Two small hinges in a letter scale need a pin each, 4,000 a year in all.

Each hinge is a 5 mm round steel fork with a 1.5 mm slit and a 2.00 mm cross hole. A 1 mm thick link with a 2.1 mm hole swings in the slit, 3° each way. The pin goes in by hand from one side. On the other side a stock clip to DIN 6799, size 1.5 and 0.4 mm thick, has to hold it, and a repairer must be able to undo it from below the scale.

Any friction here shows up as a false weight, so nothing may pinch the fork or the link. In use the hinge carries 2 N; when the scale is lifted by its pan, 17 N. It is never oiled.

The load is tiny: 17 N shared by two sections of 3 mm² is about 3 MPa. So a pin that fits the fork's hole is strong enough, and being thin it keeps the friction's lever short. It is 1.95 mm in diameter and slips through the 2 mm fork without tools.

I turn it complete from free-cutting steel and blacken it. A head 3.5 mm in diameter and 1 mm thick stops it on one side. The clip's groove is 1.5 mm in diameter and 0.5 mm wide, and starts 5.3 mm from the head. With a 5 mm fork and a 0.4 mm clip that leaves 5.8 - 0.4 - 5 = 0.4 mm of end play, so the clip can't squeeze the prongs together. Beyond the groove 0.9 mm of pin remains to hold the clip, with a 0.3 mm chamfer to find the holes.

The model, in FreeCAD:

```python
"""Link pin."""

import FreeCAD as App
import Part
from FreeCAD import Vector

LEAD_IN = 0.3
LINK_PIN_D, LINK_PIN_PLAY, LINK_PIN_L, LINK_PIN_HEAD, LINK_PIN_HEAD_H = 2, 0.05, 6.7, 3.5, 1
CLIP_AT = 5.3
CLIP_GROOVE_D = 1.5
CLIP_GROOVE_W = 0.5

# A headed pin that slips through fork and link by hand
pin = Part.makeCylinder((LINK_PIN_D - LINK_PIN_PLAY) / 2, LINK_PIN_L)
top_edges = [e for e in pin.Edges if e.BoundBox.ZMin > LINK_PIN_L - LEAD_IN]
pin = pin.makeChamfer(LEAD_IN, top_edges)

clip_at = Vector(0, 0, CLIP_AT)
clip_groove = Part.makeCylinder(LINK_PIN_D, CLIP_GROOVE_W, clip_at).cut(
    Part.makeCylinder(CLIP_GROOVE_D / 2, CLIP_GROOVE_W, clip_at)
)
head = Part.makeCylinder(LINK_PIN_HEAD / 2, LINK_PIN_HEAD_H, Vector(0, 0, -LINK_PIN_HEAD_H))

result = pin.cut(clip_groove).fuse(head).removeSplitter()
Part.show(result)
```
